A servo reads its rod's position from a printed track. We need the contact that joins the track's two lanes electrically, 5,000 a year.

It is fixed under a plastic slider, 3 mm long. Measure forward from the slider's rear face. Two 1 mm plastic pegs stand 1.5 mm forward, 1.3 mm either side of the middle, and will be staked over. The track's surface is 1.1 mm below the slider's seat, and its lanes run 1.3 mm either side of the middle. Ahead of the slider the drive nut hangs just above the seat's level, up to 8 mm forward. The contact may not reach beyond that. Case rails stand 3.05 mm off centre.

The slider moves 30 mm in both directions at up to 7.7 mm/s. The signal is only a few volts at very low current, so contact must stay clean and steady.

Very low current and constant rubbing call for a springy metal with a noble surface: phosphor bronze strip, 0.08 mm thick, gold plated. It is blanked and then formed.

The base is 5 mm wide, with two 1.1 mm holes for the pegs. Two fingers, each 0.8 mm wide, run forward under the nut, one on each lane. They are joined at the base, which makes the bridge between the lanes, and they flex separately, so one can follow a high spot without lifting the other.

Each finger is formed to slope down at 21° for about 3.8 mm, which more than covers the drop to the track. It then turns up round a 0.5 mm radius into a short tail at 45°. The rounded heel touches the track, so the finger slides both ways without digging in. The tail ends about 7.8 mm forward, inside the 8 mm allowed. Its free tip lies 0.25 mm above the track's surface, so it rides up on the track's edge when the track is slid in.

At 15° the heel would only just touch the track, with no force behind it, so the contact would not stay steady. The further 6° at the root put the free heel 0.4 mm lower, and the track bends it back with about 0.07 N on each finger. The model shows the fingers free, as they are formed. The bending puts about 340 MPa in the root, which spring-hard strip bears.

The model, in OpenSCAD:

```openscad
// Wiper. Two joined fingers bridge the resistive track and the collector, drawn free, as formed,
// so that the track bends them up; their tails ride up on the track's edge when it is slid in
// from the front; origin under the slider's rear face.

$fn = 96;
eps = 0.01;

SIDES = [-1, 1];
PILOT_PLAY = 0.05;              // on each side of a spigot or peg
NUT_L = 8;
SLIDER_L = 3;
KEEL_Z = 5.7;
TRACK_Z = 4;
TRACK_T = 0.6;
WIPER_T = 0.08;
WIPER_W = 5;
WIPER_BASE = [0.1, 2.7];
FINGER_ROOT = 3;
FINGER_W = 0.8;
FINGER_Y = 1.3;
FINGER_DROP = 15;
FINGER_RISE = 45;
FINGER_R = 0.5;
FINGER_TAIL = 0.7;
FINGER_PRELOAD = 6;             // degrees that the fingers are formed further down than FINGER_DROP, at which they would only touch the track
PEG_D = 1;
PEG_Y = 1.3;
WIPER_DROP = KEEL_Z - WIPER_T - TRACK_Z - TRACK_T;
FINGER_L = (WIPER_DROP - (2 * FINGER_R + WIPER_T) * (1 - cos(FINGER_DROP))) / sin(FINGER_DROP);

BEND_STEPS = 20;                // facets in each bend
mid_r = FINGER_R + WIPER_T / 2;
slope = FINGER_DROP + FINGER_PRELOAD;
root_c = [FINGER_ROOT, -WIPER_T / 2 - mid_r];
heel_c = root_c + 2 * mid_r * [sin(slope), cos(slope)] + FINGER_L * [cos(slope), -sin(slope)];


// Points along the strip, from base to tail, at a height d above its middle
function side(d) = concat(
    [[WIPER_BASE[0] - eps, -WIPER_T / 2 + d]],
    [for (i = [0:BEND_STEPS])
        let (a = slope * i / BEND_STEPS)
        root_c + (mid_r + d) * [sin(a), cos(a)]],
    [for (i = [0:BEND_STEPS])
        let (a = -slope + (slope + FINGER_RISE) * i / BEND_STEPS)
        heel_c + (mid_r - d) * [sin(a), -cos(a)]],
    [heel_c + (mid_r - d) * [sin(FINGER_RISE), -cos(FINGER_RISE)]
        + FINGER_TAIL * [cos(FINGER_RISE), sin(FINGER_RISE)]]
);

function reversed(p) = [for (i = [len(p) - 1:-1:0]) p[i]];


module strip_profile() {
    polygon(concat(side(-WIPER_T / 2), reversed(side(WIPER_T / 2))));
}


module outline() {
    difference() {
        union() {
            offset(r = 0.3) offset(delta = -0.3)
                translate([WIPER_BASE[0], -WIPER_W / 2])
                    square([WIPER_BASE[1] - WIPER_BASE[0], WIPER_W]);
            for (s = SIDES)
                translate([WIPER_BASE[1] - eps, s * FINGER_Y - FINGER_W / 2])
                    square([NUT_L - WIPER_BASE[1] + eps, FINGER_W]);
        }
        for (s = SIDES)
            translate([SLIDER_L / 2, s * PEG_Y])
                circle(PEG_D / 2 + PILOT_PLAY);
    }
}


module wiper() {
    intersection() {
        rotate([90, 0, 0])
            linear_extrude(2 * WIPER_W, center = true)
                strip_profile();
        linear_extrude(4, center = true)
            outline();
    }
}

wiper();
```
